- Covers the centre of a toy car's wheel and passes the clamping force of the one screw that holds the wheel on.
- Datum: the flat floor of the wheel's dish. The wheel's outer face is 18 mm above it.
- In the floor's centre is a 7.1 mm hole, filled to 0.4 mm below the floor.
- Three bosses, about 5.4 mm across and 5.8 mm high, stand on a 10 mm radius.
- Spokes leave a free radius of 16.3 mm.
- Screw: M2.5 x 12, head 5 mm across and 2.1 mm high. The threaded axle starts 4 mm below the floor, and at least 5 mm of thread must engage.
- A child may pull the wheel outward with 90 N.
- Visible; knocks, damp.
- 240,000 a year.

The screw must clamp through something solid, while the bosses need room. So the cap is a hollow dome, 31 mm across and 13 mm high, with a tube down its middle. The tube ends in a 2 mm floor that sits on the dish. The screw then enters the axle by 12 - 2 - 4 = 6 mm.

The floor reaches out to a radius of 4.3 mm, past the 3.55 mm edge of the hole, so it bridges the hole and bears on a narrow ring. With 90 N the ring sees about 5 MPa and the face under the screw head about 7 MPa, which ABS holds. The screw's own clamping force comes on top. At 0.1 N m it is about 0.1 / (0.2 x 0.0025) = 200 N, so at worst 290 N press with 16 MPa on the ring and 22 MPa under the head; ABS yields at about 40 MPa. At 0.3 N m, which is usual for a steel M2.5 screw, 600 N would press with 46 MPa under the head and crush the floor. So the screwdriver on the line is set to 0.1 N m.

The well is 5.6 mm wide, so the head sinks out of sight and a screwdriver still finds it. The dome's walls are about 1.5 mm. Everything draws along one axis, so the mould needs no slides. Five fine lines are engraved in the top. The cap stays 5 mm below the wheel's face, where kerbs and walls do not reach it.

CAD program (build123d, mm):

```python
"""Hub cap. Its axis is z, which points out of the wheel; the dish's floor lies at z = 2."""

import math
from build123d import *

PLAN = Plane.XY
SIDE = Plane.XZ
WALL = 2.0
THIN = 1.5
DRAFT = 1.0
CLEAR = 2.9
SPOKES = 5
CAP_R, CAP_RIM, CAP_TOP, CAP_WELL = 15.5, 12.5, 15, 5.6
SEAM_W = 0.7


def moved_in(points, inset):
    """The corners of an outline that lies inset inside the given one."""
    corners = [Vector(p[0], p[1]) for p in points]
    way = math.copysign(1, sum(a.cross(b).Z for a, b in zip(corners, corners[1:] + corners[:1])))
    moved = []
    for k, corner in enumerate(corners):
        a, b = (corner - corners[k - 1]).normalized(), (corners[(k + 1) % len(corners)] - corner).normalized()
        corner += Vector(0, 0, way).cross(a + b) * (inset / (1 + a.dot(b)))
        r = points[k][2] if len(points[k]) > 2 else 0
        moved.append((corner.X, corner.Y, max(r - inset * math.copysign(1, way * a.cross(b).Z), 0.6) if r and inset else r))
    return moved[::int(way)]


def outline(points, plane=PLAN, height=0, inset=0):
    """A sketch of straight lines and corner radii."""
    points, turns = moved_in(points, inset), []
    corners = [Vector(p[0], p[1]) for p in points]
    for k, corner in enumerate(corners):
        a, b = (corner - corners[k - 1]).normalized(), (corners[(k + 1) % len(corners)] - corner).normalized()
        r, half = points[k][2], math.radians(a.get_angle(b)) / 2
        turns.append((corner - a * r * math.tan(half), corner + (b - a).normalized() * (r / math.cos(half) - r), corner + b * r * math.tan(half)) if r else (corner,))
    edges = []
    for turn, following in zip(turns, turns[1:] + turns[:1]):
        edges += [Edge.make_three_point_arc(*turn)] if len(turn) > 1 else []
        edges += [Edge.make_line(turn[-1], following[0])] if (turn[-1] - following[0]).length > 1e-6 else []
    return Face(Wire(edges)).moved(plane.offset(height).location)


def facing(plane, start, end):
    way = math.copysign(1, end - start)
    return Plane(plane.origin + plane.z_dir * start, plane.x_dir, plane.z_dir * way), way


def block(points, plane, start, end, draft=DRAFT, inset=0):
    """An outline extruded from start to end, narrowing by the draft."""
    base, way = facing(plane, start, end)
    face, rise = outline([(p[0], way * p[1], *p[2:]) for p in points], inset=inset), (0, 0, abs(end - start))
    return (Solid.extrude_taper(face, rise, draft) if draft else Solid.extrude(face, rise)).moved(base.location)


def pocket(*solids):
    add(list(solids), mode=Mode.SUBTRACT)


well, floor = CAP_WELL / 2, 2 * WALL
section = [(CLEAR / 2, WALL), (well + 1.5, WALL), (well + 1.7, CAP_TOP - THIN - 0.2, THIN / 2), (CAP_R - THIN - 0.3, CAP_RIM - THIN + 0.2, THIN / 2),
           (CAP_R - THIN, WALL), (CAP_R, WALL), (CAP_R - 0.3, CAP_RIM, 1), (well + 0.2, CAP_TOP), (well, floor), (CLEAR / 2, floor)]
with BuildPart() as cap:
    revolve(outline(section, SIDE), Axis.Z)
    with PolarLocations(0, SPOKES, 36):
        pocket(block([(well + 1.5, CAP_TOP + 1), (well + 1.5, CAP_TOP - 0.5), (CAP_R, CAP_RIM - 0.3), (CAP_R, CAP_TOP + 1)], SIDE, -SEAM_W / 2, SEAM_W / 2, 0))

result = cap.part
```
